What we need here is the grip between a ladder and the floor, 120,000 pieces a year. It goes under a hard polypropylene foot.

The foot's underside is 42 mm wide and about 74 mm long. Across its width it is curved, 6 mm lower in the middle than at the edges. Its outer end slopes outward by 5 degrees towards the floor, and the sole should carry on that line. From the inner end outward, the foot's sides and underside draw in by 0.6 degrees, and the upright edges of its outer end are rounded by 2.5 mm.

The ladder tips across the 42 mm width, between 18 and 25 degrees from plumb, to either side, and must have a proper bearing at every angle between. A foot can carry 1,000 N on wet tiles, concrete or parquet, which it mustn't mark. The sole must not come off when the ladder is dragged. Nothing may stand more than 32 mm from the foot's centre plane.

The sole is TPE, moulded straight onto the foot as a second shot. A grade that bonds to polypropylene needs no glue, screws or undercuts.

It is 6 mm thick and follows the foot's curve, so the wall is nearly even and cools evenly. The tread keeps the same arc: 42 mm wide with a 6 mm rise gives a radius of (21² + 6²) / 12 = 39.75 mm. With 4 mm rounded edges, the arc still reaches about 28 degrees to each side. At 25 degrees the ladder therefore stands on the curve and not on an edge.

Six half-round grooves, 1 mm deep, run along the sole, so that water has somewhere to go whichever part of the arc is down. The sides are flush with the foot's heel, well inside the 32 mm limit, and the outer end carries on the foot's slope. The two outer corners are rounded by 2.5 mm, like the foot's upright edges above them. Square corners would stand out there by 2.5 × (√2 − 1) = 1 mm, a lip that can catch and start to peel when the ladder is dragged.

The model, in CadQuery:

```python
"""Sole.

x runs outward from the foot's mouth, which is its open inner end; y = 0 is the foot's centre plane;
z runs up, and its zero lies 49 mm above the edges of the foot's underside.
"""

from math import asin, cos, radians, sin, tan
import cadquery as cq

FOOT_L, FOOT_RAKE = 66, 5  # length at the top; slope of the closed end
FOOT_TOP, FOOT_HEEL, FOOT_SAG = 38, -49, 6  # heights of the foot's top and of its underside's edges; how much lower the middle is
FOOT_TOP_W, FOOT_HEEL_W = 33, 42
FOOT_DRAFT = 0.6
FOOT_EDGE_R = 2.5  # on the upright edges of the closed end
SOLE_T, SOLE_R = 6, 4
TREADS, TREAD_D = 6, 2


def foot_section():
    top, heel = FOOT_TOP_W / 2, FOOT_HEEL_W / 2
    return (
        cq.Sketch()
        .segment((-heel, FOOT_HEEL), (-top, FOOT_TOP))
        .segment((top, FOOT_TOP))
        .segment((heel, FOOT_HEEL))
        .arc((heel, FOOT_HEEL), (0, FOOT_HEEL - FOOT_SAG), (-heel, FOOT_HEEL))
        .assemble()
    )


def foot_prism(section):
    """A section drawn from the foot's mouth, with draft, past its raked end."""
    length = FOOT_L + 10
    mouth = section.reset().faces().val().outerWire()
    end = mouth.offset2D(-length * tan(radians(FOOT_DRAFT)), "intersection")[0]
    prism = cq.Solid.makeLoft([mouth, end.moved(cq.Location((0, 0, length)))])
    return cq.Workplane(obj=prism.moved(cq.Location(cq.Plane.named("YZ"))))


def foot_end(z):
    """Where the raked end stands at height z."""
    return FOOT_L + (FOOT_TOP - z) * tan(radians(FOOT_RAKE))


heel, low = FOOT_HEEL_W / 2, FOOT_HEEL - SOLE_T
tread_r = (heel**2 + FOOT_SAG**2) / (2 * FOOT_SAG)
tread_z = low - FOOT_SAG + tread_r
half_angle = asin(heel / tread_r)
angles = [half_angle * (1 - 2 * (i + 1) / (TREADS + 1)) for i in range(TREADS)]

section = (
    cq.Sketch()
    .segment((-heel, low), (-heel, FOOT_HEEL + 1))
    .segment((heel, FOOT_HEEL + 1))
    .segment((heel, low))
    .arc((heel, low), (0, low - FOOT_SAG), (-heel, low))
    .assemble()
    .vertices("<Y")
    .fillet(SOLE_R)
    .reset()
    .push([(tread_r * sin(a), tread_z - tread_r * cos(a)) for a in angles])
    .circle(TREAD_D / 2, mode="s")
    .reset()
    .clean()
)

# the room below the heel, up to the raked end, with its upright edges rounded like the foot's
bottom = low - FOOT_SAG - 5
clear = 0.02  # keeps the room's sides just off the sole's, for a clean cut
plan = [
    (x, side * (heel + clear - x * tan(radians(FOOT_DRAFT))))
    for x, side in ((-10, -1), (90, -1), (90, 1), (-10, 1))
]
room = (
    cq.Workplane("XZ")
    .polyline(
        [
            (-5, bottom),
            (foot_end(bottom), bottom),
            (foot_end(FOOT_HEEL), FOOT_HEEL),
            (-5, FOOT_HEEL),
        ]
    )
    .close()
    .extrude(FOOT_HEEL_W, both=True)
    .intersect(cq.Workplane("XY").polyline(plan).close().extrude(2 * bottom))
    .faces(">X")
    .edges("not |Y")
    .fillet(FOOT_EDGE_R)
)

result = foot_prism(section).intersect(room).cut(foot_prism(foot_section()))
```
